A floor-standing light panel rolls on four swivel castors. This part joins the castors to the panel. Positions are from its centre, x along the panel's width.

- Castors: top plates 42 x 42 mm, centred at x ±180, y ±102 mm, each needing a flat seat underneath. Nuts hold each one on four M4 studs in a 32 mm square, which are separate parts, welded to the underside before coating, so the castors need no holes here.
- Panel: a flat foot, 250 x 62 mm, held by four M6 screws from below at x ±90, y ±18 mm.
- Worst load: about to tip, the whole 154 N rests on the two castors of one long side, with their wheels swung out to 119 mm from the centreline.
- The panel is about 950 mm tall, so flexing here shows as sway at its top.
- Floor space: 520 x 330 mm at most.
- Dry rooms; feet and mops will touch the edge.
- 3,000 a year, from a shop with laser and press brake but no press tools.

Stiffness matters more than strength here. I laser-cut 3 mm S235, fold it and powder-coat it. The plate is 432 x 260 mm, with R25 corners that still cover the castor plates.

Flat, it would be soft along its length. Four bends raise a crest 8 mm above the two wings, which makes it more than ten times stiffer in that direction. The crest's flat top is about 65 mm wide and seats the 62 mm foot. The ramps run 18 mm out on each side, which leaves the wings flat under the castors. All bends have a 3 mm inside radius, so one tool setting serves.

At the tipping load the stress through the bolt holes is 154 x 101 / (418 x 3² / 6) = 25 MPa, if the full length shares it. The four holes are 7 mm, to give the M6 screws some play.

The model, in FreeCAD:

```python
"""Base plate. A low hat section; z = 0 is the top of its two wings."""

from math import atan2, tan

import FreeCAD as App
import Part
from FreeCAD import Vector

M6_CLEAR = 7
BASE_L = 432
BASE_W = 260
BASE_T = 3
BASE_CORNER = 25
CREST_W, CREST_H, RAMP, BASE_R = 68, 8, 18, 3
RAMP_ANGLE = atan2(CREST_H, RAMP)
BOLTS = [(x, y) for x in (-90, 90) for y in (-18, 18)]


def edges_along(shape, axis):
    """Straight edges of the shape that run parallel to the axis."""
    return [
        e
        for e in shape.Edges
        if isinstance(e.Curve, Part.Line) and abs(e.Curve.Direction.dot(axis)) > 0.9999
    ]


# Half of the section, from the wing's end to the crest: upper and lower skin
crest = CREST_W / 2
inner = crest - BASE_T * tan(RAMP_ANGLE / 2)
upper = [(BASE_W / 2, 0), (crest + RAMP, 0), (crest, CREST_H)]
lower = [(BASE_W / 2, -BASE_T), (inner + RAMP, -BASE_T), (inner, CREST_H - BASE_T)]
section = (
    upper
    + [(-y, z) for y, z in reversed(upper)]
    + [(-y, z) for y, z in lower]
    + lower[::-1]
)

outline = Part.makePolygon([Vector(-BASE_L / 2, y, z) for y, z in section + section[:1]])
base = Part.Face(outline).extrude(Vector(BASE_L, 0, 0))

# Bends: BASE_R inside, BASE_R + BASE_T outside
inside = [
    e
    for e in edges_along(base, Vector(1, 0, 0))
    if abs(e.CenterOfMass.y) < BASE_W / 4 and -0.1 < e.CenterOfMass.z < CREST_H - BASE_T + 0.1
]
base = base.makeFillet(BASE_R, inside)
outside = [
    e
    for e in edges_along(base, Vector(1, 0, 0))
    if abs(e.CenterOfMass.y) < BASE_W / 4
    and (e.CenterOfMass.z > CREST_H - 0.1 or e.CenterOfMass.z < -BASE_T + 0.1)
]
base = base.makeFillet(BASE_R + BASE_T, outside)

base = base.makeFillet(BASE_CORNER, edges_along(base, Vector(0, 0, 1)))
holes = [Part.makeCylinder(M6_CLEAR / 2, 2 * CREST_H, Vector(x, y, 0)) for x, y in BOLTS]
result = base.cut(holes)
Part.show(result)
```
